A small motor in a toy drives a nylon wheel at right angles, and this piece is the first step of the reduction. Distances run along the shaft from the motor's front face.

- Shaft: 1 mm across, ending at 8 mm, with a straight knurl 1.08 mm across from 3.5 to 7.5 mm.
- Wheel: 24 straight teeth of module 0.4, 3 mm wide. Its centre is at 5.5 mm along the shaft and 6.8 mm to the side.
- Ratio 24 to 1, right-handed.
- Speed 14,000 rpm; torque 0.3 mN m steady, 1 mN m at stall.
- Room: a bore of 5.6 mm round the shaft, ending at 9.3 mm.
- It is fitted by hand press, without a gauge, and greased.
- Quantity: 100,000 a year. A tool may have one slide.

A 24-tooth wheel and a ratio of 24 call for a single-start worm. The wheel's pitch radius is 4.8 mm, which leaves 2 mm for the worm's. With a lead of π × 0.4 = 1.26 mm the lead angle is 5.7°, small enough to run in straight teeth.

Acetal slides well on the nylon wheel, and injection moulding gives the thread without cutting. The mould parts along the axis, and its one slide cores the bore.

The outside is 4.8 mm, which leaves 0.4 mm all round in the housing. The length of 6.6 mm spans the mesh on both sides of the wheel's centre.

The bore is 0.99 mm, so the knurl bites. It is blind and 5.8 mm deep: the press stops when the shaft meets its end, and the worm is then centred on the wheel. About 0.96 mm of wall remains between bore and thread root.

The part in build123d (millimetres):

```python
"""Worm."""

import math
from functools import cache
from build123d import *

LEAD_IN = 0.3
WAIST_Y = 30
MODULE, BACKLASH = 0.4, 0.1
WORM_PITCH_D = 4
WORM_L = 6.6
REACH = 9
CRANK_AT = (0, WAIST_Y - REACH)
WHEEL_AT = (8, CRANK_AT[1] - 6)
MOTOR_X = 2.5
SHAFT_D = 1
SHAFT_L = 8
LEAD = math.pi * MODULE
WORM_BORE_L = MOTOR_X + SHAFT_L - WHEEL_AT[0] + WORM_L / 2
UP = (0, 0, 1)


def bore(at, way, d, length, lead=LEAD_IN):
    """A straight hole with a lead-in at its mouth."""
    return turned([(0, 0), (d / 2 + lead, 0), (d / 2, lead), (d / 2, length), (0, length)], Plane(origin=at, z_dir=way))


def turned(profile, at=Plane.XY):
    """A body of revolution from its corners, as radius and height."""
    return at * Solid.revolve(Face(Wire.make_polygon([(r, 0, z) for r, z in profile])), 360, Axis.Z)


@cache
def make_worm():
    """Right-handed, single start, pressed on the knurl of the motor's shaft until that meets the end of its bore.

    The origin is the worm's middle, 5.5 mm from the motor's front face; z runs along the shaft, away from the motor.
    """
    r, flank = WORM_PITCH_D / 2, math.tan(math.radians(20))
    width = lambda radius: LEAD / 4 + BACKLASH / 2 + (radius - r) * flank
    root, over = r - 1.35 * MODULE, r + MODULE + 0.1
    section = Face(Wire.make_polygon([(root, 0, -width(root)), (over, 0, -width(over)), (over, 0, width(over)), (root, 0, width(root))]))
    groove = Solid.sweep(section, Wire([Edge.make_helix(LEAD, LEAD, r)]), is_frenet=True)
    with BuildPart() as worm:
        Cylinder(r + MODULE, WORM_L, rotation=(0, 0, 45))
        for k in range(-4, 4):
            add(groove.moved(Pos(0, 0, k * LEAD)), mode=Mode.SUBTRACT)
        add(bore((0, 0, -WORM_L / 2), UP, SHAFT_D - 0.01, WORM_BORE_L, 0.2), mode=Mode.SUBTRACT)
    return worm.part


result = make_worm()
```
